- Upper cover of a waterproof micro servo: it closes the gear room, carries the output and mounts the servo. 30,000 a year.
- z runs up from the servo's bottom, x from its middle.
- Vehicle: pocket 23.5 x 13 mm, M2.5 screws 28 mm apart in grommets with a 4.2 mm neck and a 1.4 mm groove; mounting face at z 15.2.
- Section below: joint at z 14.6, spigot 21.54 x 10.84 mm with a 0.6 mm cord.
- Four 1.2 mm thread-forming screws at (±9.9, ±4.55), tips at z 18.5.
- Gear pin 1.18 mm at x -0.38, up to z 23; 65 N sideways.
- Output at x 5.6: bush 7.6 x 1.5 from z 22.15; above it an O-ring 6 x 0.6 on a 5.98 mm neck. Its stop lug, 24 degrees wide, reaches radius 4.8 and z 22.05, and must stop at ±95 degrees against 0.44 N m.
- A 9.87 mm wheel turns on the output axis, z 15.85 to 16.85. Above it the output gear's teeth, 9.6 mm over the tips, reach z 20.85, and a 3.48 mm pinion on the gear pin reaches z 21.2; the other gears stay lower.

Tabs, seats, stops and seal faces all come from one PA6-GF30 moulding. The 1.6 mm tabs have grommet seats open at the tip, so the grommets slide in and their 1.4 mm groove pinches the tab. A rib along each edge stiffens them.

The roof's underside is at z 21.3. The pin reaches above the 22.6 mm top face, so a lobe covers its seat. An 11 mm boss holds the bush, with the O-ring in a 6.9 mm gland above it.

The lug runs in a track of 4.95 mm radius that ends at ±107 degrees, which stops it at ±95. At 0.44 N m the block's face bears about 94 MPa, so it is for emergencies only. The pin's seat sees about 39 MPa.

The screw posts are 2.4 mm with 0.95 mm pilots. The two beside the output are cut back to clear the wheel's tips by 0.2 mm.

The model, in FreeCAD:

```python
"""Top case."""

from math import radians, tan
import FreeCAD as App
import Part
from FreeCAD import Vector

LENGTH, WIDTH, CORNER_R, EDGE_R = 23.2, 12.5, 0.5, 0.3
WALL = 0.8
DRAFT = 0.5
UPPER_SEAM = 14.6
TOP = 22.6
TAB_SPAN, TAB_Z, TAB_T = 29.7, 15.2, 1.6
RIB_W, RIB_H, RIB_FILLET = 1.15, 0.9, 1.5
SEAT_PITCH, SEAT_D, SEAT_RUN = 28, 4.2, 0.25  # for two M2.5 screws in grommets; each seat runs on to the end wall
BOSS_D, BOSS_TOP, COLLAR_D, COLLAR_TOP = 11, 24.8, 7.4, 25.1
LOBE_D, LOBE_TOP, PAD_D = 5.5, 24.4, 2.5
RECESS_X, RECESS_L, RECESS_W, RECESS_DEPTH = -8.9, 4, 9, 0.35
DECK = 15
CEILING = 21.3
FINE_LEAD_IN = 0.15
LAND = 0.38
GLAND_H = 0.75
LIP_LEAD_IN = 0.12
LIP_RAMP = 30
POST_Z = UPPER_SEAM + GLAND_H
SHAFT_GLAND_D = 6.9
SHAFT_GLAND_H = 0.75
LIP_D = 6.2
SCREW_INSET, POST_D = 1.7, 2.4
PILOT_D = 0.95
PILOT_DEPTH = 3.9
MESH_2 = (8, 32, 0.55)
MESH_4 = (9, 31, 0.5)
MODULE = 0.3
OUTPUT_X = 5.6
CENTRES_SHORT = 0.02
PIN_X = OUTPUT_X - MODULE * (MESH_4[0] + MESH_4[1]) / 2 + CENTRES_SHORT
BOTTOM_FACE, CENTRE_FACE, TOP_FACE, OUTPUT_FACE = 0.5, 1, 1.3, 2.3
WHEEL_GAP = 0.2
CASE_GAP = 0.15
END_PLAY = 0.1
POST_GAP = 0.2  # from the centre wheel's tips to the screw posts beside it
BOTTOM_Z = DECK + CASE_GAP
CENTRE_Z = BOTTOM_Z + BOTTOM_FACE + WHEEL_GAP
TOP_Z = CENTRE_Z + CENTRE_FACE + WHEEL_GAP
OUTPUT_Z = TOP_Z + TOP_FACE + WHEEL_GAP
PIN_BORE = 1.2
BORE_PLAY = 0.02
PIN_D = PIN_BORE - BORE_PLAY
PIN_L = 10
PIN_Z = 13
PIN_PLAY = 0.01
BUSH_D = 7.6
BUSH_L = 1.5
BUSH_Z = 22.15
BUSH_PRESS = 0.09
TRAVEL, OVERTRAVEL = 90, 5  # degrees each way
LUG_HALF_ANGLE, TRACK_R, STOP_END = 12, 4.95, 160  # stop lug, its track and the two stop blocks
SHOULDER_TOP = BUSH_Z - END_PLAY
STOP_Z, STOP_FROM = OUTPUT_Z + OUTPUT_FACE + CASE_GAP, TRAVEL + OVERTRAVEL + LUG_HALF_ANGLE
SCREW_SPOTS = [(i * (LENGTH / 2 - SCREW_INSET), j * (WIDTH / 2 - SCREW_INSET)) for i in (1, -1) for j in (1, -1)]
UP = Vector(0, 0, 1)


def joined(arcs):
    """A closed wire of arcs with straight lines between them."""
    edges = []
    for arc, following in zip(arcs, arcs[1:] + arcs[:1]):
        edges += [arc, Part.makeLine(arc.Vertexes[-1].Point, following.Vertexes[0].Point)]
    return Part.Wire(edges)


def rounded_rectangle(z, length, width, r):
    x, y = length / 2 - r, width / 2 - r
    corners = [(x, y), (-x, y), (-x, -y), (x, -y)]
    return joined([Part.makeCircle(r, Vector(cx, cy, z), UP, 90 * i, 90 * i + 90) for i, (cx, cy) in enumerate(corners)])


def rounded_block(z, length, width, r, height, taper=0):
    bottom = rounded_rectangle(z, length, width, r)
    if taper == 0:
        return Part.Face(bottom).extrude(Vector(0, 0, height))
    inset = height * tan(radians(taper))
    top = rounded_rectangle(z + height, length - 2 * inset, width - 2 * inset, r - inset)
    return Part.makeLoft([bottom, top], True, True)


def seal_block(z, inset, height, taper=0):
    """Its corners turn about the case screws."""
    return rounded_block(z, LENGTH - 2 * inset, WIDTH - 2 * inset, SCREW_INSET - inset, height, taper)


def sector(z, r, start, end, x, height):
    pie = Part.makeCylinder(r, height, Vector(x, 0, z), UP, end - start)
    pie.rotate(Vector(x, 0, z), UP, start)
    return pie


def wheel_of(mesh):
    return mesh[1], -mesh[2], 1


def tip_diameter(teeth, shift, addendum):
    return MODULE * (teeth + 2 * (shift + addendum))


def gland(seam):
    """The room for a case gasket in a cover's rim, with a ramp onto the lip and another onto the wall behind it."""
    ramp = LIP_LEAD_IN / tan(radians(LIP_RAMP))
    return seal_block(seam, LAND, GLAND_H).fuse([
        seal_block(seam, LAND - LIP_LEAD_IN, 1.5 * ramp, LIP_RAMP),
        seal_block(seam + GLAND_H, WALL - LIP_LEAD_IN, 1.5 * ramp, LIP_RAMP),
    ])


def funnel(d, size, mouth):
    """The lead-in at the mouth of a hole that runs upward."""
    return Part.makeCone(d / 2 + size, d / 2, size, mouth)


def round_top(solid, z, r):
    return solid.makeFillet(r, [e for e in solid.Edges if abs(e.CenterOfMass.z - z) < 1e-4])


# Tabs, with a rib along each edge that sweeps up into the end wall
rib_top = TAB_Z + TAB_T + RIB_H
case = rounded_block(TAB_Z, TAB_SPAN, WIDTH, EDGE_R, TAB_T + RIB_H + RIB_FILLET, DRAFT)
for side in (1, -1):
    x = side * (LENGTH / 2 - 0.1 + TAB_SPAN / 2)
    sweep = Part.makeBox(TAB_SPAN, 2 * WIDTH, TOP, Vector(x - TAB_SPAN / 2, -WIDTH, rib_top))
    sweep = sweep.makeFillet(RIB_FILLET, [e for e in sweep.Edges if abs(e.Length - 2 * WIDTH) < 1e-4])
    case = case.cut(sweep)
case = case.cut(Part.makeBox(2 * TAB_SPAN, WIDTH - 2 * RIB_W, TOP, Vector(-TAB_SPAN, RIB_W - WIDTH / 2, TAB_Z + TAB_T)))
for side in (1, -1):
    x = side * (SEAT_PITCH - SEAT_RUN) / 2
    slot = joined([
        Part.makeCircle(SEAT_D / 2, Vector(x - SEAT_RUN / 2, 0, 0), UP, 90, 270),
        Part.makeCircle(SEAT_D / 2, Vector(x + SEAT_RUN / 2, 0, 0), UP, 270, 450),
    ])
    case = case.cut(Part.Face(slot).extrude(Vector(0, 0, TOP)))

# Shell
shell = rounded_block(TAB_Z, LENGTH, WIDTH, CORNER_R, TOP - TAB_Z, DRAFT)
shell = round_top(shell, TOP, EDGE_R)
rim = rounded_block(UPPER_SEAM, LENGTH, WIDTH, CORNER_R, TAB_Z - UPPER_SEAM)
case = case.fuse([shell, rim]).removeSplitter()
case = case.cut(Part.makeBox(RECESS_L, RECESS_W, RECESS_DEPTH, Vector(RECESS_X - RECESS_L / 2, -RECESS_W / 2, TOP - RECESS_DEPTH)))

# Lobe and pad over the gear pin, boss and collar round the output
for x, d, top, edge in ((PIN_X, LOBE_D, LOBE_TOP, 0.2), (OUTPUT_X, BOSS_D, BOSS_TOP, 0.2)):
    height = top - TOP
    boss = Part.makeCone(d / 2, d / 2 - height * tan(radians(DRAFT)), height, Vector(x, 0, TOP))
    case = case.fuse(round_top(boss, top, edge)).removeSplitter()
case = case.fuse(Part.makeCylinder(PAD_D / 2, BOSS_TOP - LOBE_TOP, Vector(PIN_X, 0, LOBE_TOP))).removeSplitter()
case = case.fuse(Part.makeCylinder(COLLAR_D / 2, COLLAR_TOP - BOSS_TOP, Vector(OUTPUT_X, 0, BOSS_TOP))).removeSplitter()

# Gear room, gasket gland and screw posts
case = case.cut(seal_block(UPPER_SEAM, WALL, CEILING - UPPER_SEAM, DRAFT))
case = case.cut(gland(UPPER_SEAM))
post_h = CEILING - POST_Z
posts = [
    Part.makeCone(POST_D / 2, POST_D / 2 + post_h * tan(radians(DRAFT)), post_h, Vector(x, y, POST_Z))
    for x, y in SCREW_SPOTS
]
case = case.fuse(posts).removeSplitter()
for x, y in SCREW_SPOTS:
    mouth = Vector(x, y, POST_Z)
    case = case.cut(Part.makeCylinder(PILOT_D / 2, PILOT_DEPTH, mouth))
    case = case.cut(funnel(PILOT_D, FINE_LEAD_IN, mouth))

# The two posts at the output end are relieved where the centre wheel passes them
case = case.cut(Part.makeCylinder(
    tip_diameter(*wheel_of(MESH_2)) / 2 + POST_GAP, TOP_Z + CASE_GAP - POST_Z, Vector(OUTPUT_X, 0, POST_Z)))

# Stop blocks, track of the stop lug, bush seat, O-ring gland and lip
stops = [
    sector(STOP_Z, TRACK_R, start, end, OUTPUT_X, CEILING - STOP_Z)
    for start, end in ((STOP_FROM, STOP_END), (-STOP_END, -STOP_FROM))
]
case = case.fuse(stops)
case = case.cut(sector(CEILING, TRACK_R, -STOP_FROM, STOP_FROM, OUTPUT_X, SHOULDER_TOP + CASE_GAP - CEILING))
seat = Vector(OUTPUT_X, 0, STOP_Z)
seat_depth = BUSH_Z + BUSH_L - STOP_Z
case = case.cut(Part.makeCylinder((BUSH_D - BUSH_PRESS) / 2, seat_depth, seat))
case = case.cut(funnel(BUSH_D - BUSH_PRESS, FINE_LEAD_IN, seat))
case = case.cut(Part.makeCylinder(SHAFT_GLAND_D / 2, seat_depth + SHAFT_GLAND_H, seat))
case = case.cut(Part.makeCylinder(LIP_D / 2, COLLAR_TOP, seat))
case = case.cut(funnel(SHAFT_GLAND_D, FINE_LEAD_IN, seat + Vector(0, 0, seat_depth)))

# Seat of the gear pin
mouth = Vector(PIN_X, 0, CEILING)
case = case.cut(Part.makeCylinder((PIN_D + PIN_PLAY) / 2, PIN_Z + PIN_L + CASE_GAP - CEILING, mouth))
case = case.cut(funnel(PIN_D + PIN_PLAY, FINE_LEAD_IN, mouth))

result = case.removeSplitter()
Part.show(result)
```
